Please design the body of a locking gas spring, 20,000 a year.

Measure from its closed end. A steel disc, 25.4 mm across and 3.5 mm thick, closes that end gas-tight, flush with the end face. Two pistons with O-rings need a smooth 25 mm bore from 36 to 113 mm. A 16 mm collar on one of them travels on to 129.5 mm.

From 129.5 to 150.5 mm sits a stack of three round pieces, 24.7 to 24.85 mm across. It must be held both ways. Its middle piece seals the oil in with an O-ring at 142.5 mm, so the 25 mm bore must be smooth there too. The outermost piece has its outer edge rounded to 1.6 mm, and an 18.4 mm nose that passes out through the mouth. A thin plastic dust cap pushed over this end needs something to catch on.

Oil reaches 165 bar on the stack's side and pushes it outward with 6.8 kN. Gas at the closed end reaches 46 bar. The body may be up to 34 mm across and works outdoors.

The tube is a pressure vessel, a cylinder and the clamp for the stack. Drawn 28 x 1.5 mm precision tube in S235 gives the 25 mm bore as bought, welds well and is ductile enough to roll. Hoop stress at 165 bar is 16.5 x 26.5 / (2 x 1.5) = 146 MPa, against 235 MPa yield.

The closed end is bored to 25.5 mm for 3.5 mm, which centres the disc for a gas-tight weld. The 1.25 mm of wall left there sees only 46 bar.

With the stack in place, two features are rolled. A bead 1 mm deep supports it from inside; its 23 mm opening still passes the 16 mm collar, and its outer groove gives the cap its catch. The rim turns in to 20 mm round the rounded edge and clears the nose. In shear it carries 6,800 / (π x 25 x 1.5) = 58 MPa. The tube is 152 mm long when finished, and painted.

CAD program (CadQuery, mm):

```python
"""Tube."""

from math import sqrt
import cadquery as cq

TUBE_D, TUBE_L, TUBE_END_R = 28, 152, 1
WALL = 1.5
BORE = TUBE_D - 2 * WALL
RIM_D, RIM_R, BEAD_R, BEAD_DEPTH = 20, 1.6, 2, 1  # rim and bead, rolled round the seal pack
PLUG_SEAT = 25.5
PLUG_T = 3.5
WASHER_T = 2.5
SPACER_D = 24.7
SPACER_T = 2.5
SEAL_GROOVE = 6
LINER_L = 10
GUIDE_L = SEAL_GROOVE + LINER_L
WASHER_X = TUBE_L - WALL - WASHER_T
GUIDE_X = WASHER_X - GUIDE_L
SPACER_X = GUIDE_X - SPACER_T
BEAD_CENTRE = TUBE_D / 2 - BEAD_DEPTH + BEAD_R
BEAD_X = SPACER_X - sqrt((BEAD_R + WALL) ** 2 - (BEAD_CENTRE - SPACER_D / 2) ** 2)


def round_stock(d, z0, z1):
    return cq.Workplane("XY", origin=(0, 0, z0)).circle(d / 2).extrude(z1 - z0)


def bead(r):
    return (
        cq.Workplane("XZ")
        .moveTo(BEAD_CENTRE, BEAD_X)
        .circle(r)
        .revolve(360, (0, 0, 0), (0, 1, 0))
    )


cavity = (
    round_stock(BORE, 0, TUBE_L - WALL)
    .faces(">Z").edges().fillet(RIM_R)
    .cut(bead(BEAD_R + WALL))
)

tube = (
    round_stock(TUBE_D, 0, TUBE_L)
    .faces(">Z").edges().fillet(RIM_R + WALL)
    .faces("<Z").edges().fillet(TUBE_END_R)
    .cut(cavity)
    .cut(bead(BEAD_R))
    .cut(round_stock(RIM_D, 0, TUBE_L))
    .cut(round_stock(PLUG_SEAT, 0, PLUG_T))
)

result = tube
```
